- While a belt drive is being set, a spring pushes the loosened motor away from the driven pulley. This part passes the push to the motor and guides the spring.
- Distances run from the motor's flat side, at its middle setting, toward the pulley.
- A fixed block starts at 14. It has a 9.5 pocket down to 23, then a 6.0 reamed hole out to 30.
- A bearing housing stands behind the block, at 32.
- The spring is 9 outside and 6.2 inside. It stands on the pocket's floor and must be held at 19 long, where it gives 72 N.
- The motor moves 2 either way, and guidance must last throughout.
- A plate lies 7 below the axis.
- Needed: 400 a year, dry, moved only at setting.

The spring's floor is at 23 and its length is 19, so its other end must stand 4 from the motor. That fixes a head 4 mm thick. At 10 mm across it covers the 9 mm spring and clears the plate by 2.

The stem is 5.9: it slides in the 6.0 hole and passes through the 6.2 spring. Its length of 25 is set from both sides. With the motor 2 mm out, 4 mm of stem still lies in the guide. With the motor 2 mm in, the tip reaches 31 and stays 1 short of the housing.

Stainless 303 needs no coating in a clean machine. The stem is turned on the bar with a 0.5 chamfer to find the hole. Then the head is faced and given a 1.5 chamfer.

The part in FreeCAD (millimetres):

```python
"""Tensioner plunger. z = 0 is the head's face that the spring pushes on, 4 from the motor's side; z points to the motor."""

import FreeCAD as App
import Part
from FreeCAD import Vector

PLUNGER_D = 6
PLUNGER_L = 25
PLUNGER_HEAD_D = 10
PLUNGER_HEAD_T = 4
SLIP, LEAD_IN = 0.05, 0.5  # play on each side of the stem in its 6.0 hole; chamfer on the stem's tip


def turned(*profile):
    """Revolves corners (radius, z) about z."""
    points = [Vector(r, 0, z) for r, z in profile]
    section = Part.Face(Part.makePolygon(points + points[:1]))
    return section.revolve(Vector(0, 0, 0), Vector(0, 0, 1), 360)


def spigot(d, z, lead=LEAD_IN):
    """A cylinder from z[0] to z[1], where it has a lead-in."""
    root, end = z
    return turned((0, root), (d / 2, root), (d / 2, end + (lead if end < root else -lead)), (d / 2 - lead, end), (0, end))


head = spigot(PLUNGER_HEAD_D, (0, PLUNGER_HEAD_T), 1.5)
stem = spigot(PLUNGER_D - 2 * SLIP, (0, -PLUNGER_L))

result = head.fuse(stem).removeSplitter()
Part.show(result)
```
